Design a cross plate for the narrow middle arm of a mobile robot's frame. It joins the arm's two side walls and carries cameras. Each robot has two such places, so 800 a year.

Take x from the arm's middle and z from the ground. The walls' inner faces are at x = ±87. The floor plate is 6 mm thick with its top at z = 32, and has slots at x = ±50 for tabs 30 mm long and 5 mm thick. The lower of the two covers above is at z = 170, and a 9 mm cable runs along under the cover at x = 40, z = 163.

At the front place sits a 230 g camera with M4 threads at x = ±45, z = 102. At the middle place sit two cameras of 160 g, with M4 threads at x = ±12, at z = 140 and z = 80. All are screwed on from behind. Their three 4 mm leads run lengthwise between x = -68 and -46, z = 50 and 64.

One plate can serve both places if it has every hole, and that keeps the frame to a single part number here. So it gets six 4.5 mm holes: two pairs at x = ±12 and one at x = ±45. The unused ones do no harm.

It is 5 mm S235, laser-cut flat and welded in with the frame. At 174 mm wide it fills the space between the walls. It stops at z = 156, which leaves 2.5 mm under the 9 mm cable. Two 30 mm tabs at x = ±50 locate it in the floor plate, so it needs no fixture of its own.

The leads pass through a window of 36 by 30 mm, centred at x = -56, z = 58. Its 8 mm corners let a rubber edge strip bend round, and the leads still fit inside that strip. The cameras weigh little; the thickness serves the welds and the stiffness between the walls.

The model, in CadQuery:

```python
"""Centre bulkhead, drawn flat: y is the height from the ground, the brief's z, and the thickness runs along z."""

import cadquery as cq

FLOOR_Z, FLOOR_T = 26, 6
FLOOR_TOP = FLOOR_Z + FLOOR_T
NOSE_HALF = 95
WALL_T = 5
WALL_BACK = 3  # the arm's side walls stand this far in from the floor plate's edges
SLOT_IN = NOSE_HALF - WALL_BACK
TAB_L = 30
TAB_SHORT = 1
CENTRE_TABS_X = (-50, 50)
NOSE_WINDOW_Z = 102
CABLE_WAYS = {"Camera": ((36, 30), 8, (-56, 58))}  # size, corner radius, middle
CLEAR = {3: 3.4, 4: 4.5, 5: 5.5, 6: 6.6, 8: 9, 10: 11}


def both(points):
    """The points and their twins on the other side."""
    return [(s * p[0], *p[1:]) for s in (1, -1) for p in points]


def cable_way(name):
    size, r, middle = CABLE_WAYS[name]
    return cq.Workplane("XY").moveTo(*middle).rect(*size).extrude(WALL_T).edges("|Z").fillet(r)


plate = (
    cq.Workplane("XY")
    .moveTo(0, (FLOOR_TOP + 156) / 2)
    .rect(2 * (SLOT_IN - WALL_T), 156 - FLOOR_TOP)
    .extrude(WALL_T)
    .pushPoints([(x, (FLOOR_Z + TAB_SHORT + FLOOR_TOP) / 2) for x in CENTRE_TABS_X])
    .rect(TAB_L, FLOOR_T - TAB_SHORT)
    .extrude(WALL_T)
    .cut(cable_way("Camera"))
    .pushPoints(both([(12, 80), (12, 140), (45, NOSE_WINDOW_Z)]))
    .circle(CLEAR[4] / 2)
    .cutBlind(WALL_T)
)

result = plate
```
